A tube bender of about 1,800 kg is set down on site by raising its front end with a hoist while the rear feet stay on the floor. It needs one lifting point at the front corner of its welded steel bed.

- Load: 13 kN upward, about three quarters of the machine's weight.
- The hoist's shackle has a 25 mm pin, an eye 52 mm across and a 36 mm jaw.
- The point sits in the corner between two bed plates: a horizontal shelf, and the vertical front plate, 19 mm thick, which rises 120 mm above the shelf.
- The shelf's outer edge is rounded; its flat begins 14.4 mm in from the bed's side.
- It stays on the machine for life, in a workshop.
- 60 a year.

The pull is upward and the corner offers two faces, so a flat plate welded to both is enough. It is laser-cut from 9.5 mm S235, the same weldable steel as the bed, and runs 125 mm along the shelf and 120 mm up the front plate.

The hole is 30 mm, which lets the 25 mm pin in easily. Its centre lies 32 mm from the front plate, so the shackle's eye of 26 mm radius swings clear. The free corner is cut off at a slope, leaving 15 mm of metal at the thinnest place beside the hole. Tearing out there means shearing 2 × 15.2 × 9.5 = 290 mm², and 13 kN gives 45 MPa. The plate's thickness passes the 36 mm jaw with room to spare. The two outer corners are rounded to 4 mm, because people reach past them.

The ear bears its load, but alone it can't raise the front end. With three quarters of the weight on the hoist, the weight lies a quarter of the way back from the ear to the rear feet; there the line from the ear to the far rear foot, which stands 745 mm further across, runs 19 + 745 / 4 = 205 mm in from the bed's side, while the weight lies near the middle of the 710 mm bed, about 355 mm in. The machine would roll toward its other front foot, which stays on the floor. So the bed's designer is asked for a second ear of this same cut at the other front corner. There is no shelf there, so it stands out sideways from the front plate's 19 mm edge, level with the plate's top, and its 120 mm side is welded to the middle of that edge. Its lower outer corner is free there, and is ground round to 4 mm. Two welds of 3 mm throat hold even the full 13 kN, 32 mm out, with 13,000 / 720 = 18 MPa of shear and 416,000 / 14,400 = 29 MPa of bending.

A spreader beam with its slings 723 mm apart pulls both ears straight up, with its hook midway between the bed's sides, straight in front of the weight, and each ear takes about half of the 13 kN. The rear feet stand 55 mm outside the bed's sides, so the weight then lies (355 + 55) / 4 = 102 mm inside the line from the hook to either of them. The machine must never be lifted by one ear alone. The model below is the single plate from which both ears are cut.

The part in FreeCAD (millimetres):

```python
"""Lifting ear."""

import FreeCAD as App
import Part
from FreeCAD import Vector

T10 = 9.53
X = Vector(1, 0, 0)
SHELF_Z = 800
DECK_Z = 920

corners = [(0, 0), (125, 0), (125, 42), (28, DECK_Z - SHELF_Z), (0, DECK_Z - SHELF_Z)]
points = [Vector(0, y, z) for y, z in corners]
ear = Part.Face(Part.makePolygon(points + points[:1])).extrude(X * T10)

# the two corners of the sloping side
rounded = [Vector(T10 / 2, y, z) for y, z in corners[2:4]]
edges = [e for e in ear.Edges if any(e.CenterOfMass.distanceToPoint(p) < 0.01 for p in rounded)]
ear = ear.makeFillet(4, edges)

ear = ear.cut(Part.makeCylinder(30 / 2, T10 + 2, Vector(-1, 32, 78), X))

result = ear
Part.show(result)
```
